A locking gas spring lifts a desk riser by pushing a cross bar along under the board. The spring is too long to end at the bar, so this part takes its cylinder and links its far end back to the bar. Distances run from the bar's axis towards the spring's eye.

- Cylinder: 22 mm diameter, with an 8 mm pin through its eye at 291.6 mm. It pushes away from the bar with up to 2,500 N.
- Two bar halves, 20 mm round, join rigidly from either side at 0.
- At the lowest position a fixed washer, 21 mm across, comes to −14.3 mm on the spring's axis, and a wall to −20.5 mm.
- A glide with a 6 mm pin sits on top, above the eye.
- Two springs press up from below at 48 and 60 mm, 11.6 N m each about the bar.
- Room: 18.5 mm above the axis; far end up to 309 mm.
- 20,000 a year.

The spring pushes at the far end and the bar resists at the near one, so this part is pulled and can't buckle. A plain tube does the job.

I use 28 x 2 mm tube in S355. Its 24 mm bore gives the cylinder 1 mm all round, and lets the near end slip over the fixed washer at the lowest position. The eye pin bears on both walls with 2,500/(2 × 8 × 2) = 78 MPa. The tube's section at the holes sees only 21 MPa in tension. The side springs hold the far end up with 23.2 N m/0.29 m = 80 N, which bends the tube to about 19 MPa.

The length is 320 mm. It starts 16 mm before the bar's axis, which leaves 6 mm beyond the 20 mm bar for the weld, and 4.5 mm to the wall. It ends 12.4 mm past the eye pin.

An 8.2 mm hole goes through both walls for that pin, and a 6 mm hole through the upper wall for the glide. Sawing and drilling are all it needs before welding.

The model, in OpenSCAD:

```openscad
// Sleeve, drawn upright on its near end: z runs towards the spring's eye, the bar's axis lies at z = 16, along y, and the upper wall is at -x.

$fn = 96;
eps = 0.01;

TOP_T = 18;
HIGHEST = 400;
UPPER = 235;  // from the crossing to the end pivots, alike on all legs so that the top stays level
LOWER = 278;
HINGE_X = 225;
DROP = 13.5;  // hinges, cross bar and spring lie DROP under the board
WHEEL_D = 30;
M8_HOLE = 8.2;
SLEEVE_D = 28;
SLEEVE_WALL = 2;
SLEEVE_L = 320;
SLEEVE_NOSE = 16;
GLIDE_PIN_D = 6;
HANDLE_X = -298;
EXTENDED = 460;
ROD_TIP = 14;

function leg_angle(height) = asin((height - TOP_T - DROP - WHEEL_D / 2) / (UPPER + LOWER));

function bar_x(angle) = HINGE_X - 2 * UPPER * cos(angle);

RAISED = leg_angle(HIGHEST);
EYE_AT = HANDLE_X + ROD_TIP + EXTENDED - bar_x(RAISED) + SLEEVE_NOSE;  // along the sleeve, so that the spring is fully out at full height

module eye_hole() {
    translate([0, 0, EYE_AT])
        rotate([90, 0, 0])
            cylinder(d = M8_HOLE, h = 2 * SLEEVE_D, center = true);
}

module pin_hole() {
    translate([0, 0, EYE_AT])
        rotate([0, -90, 0])
            cylinder(d = GLIDE_PIN_D, h = SLEEVE_D);
}

module sleeve() {
    difference() {
        cylinder(d = SLEEVE_D, h = SLEEVE_L);
        translate([0, 0, -eps])
            cylinder(r = SLEEVE_D / 2 - SLEEVE_WALL, h = SLEEVE_L + 2 * eps);
        eye_hole();
        pin_hole();
    }
}

sleeve();
```
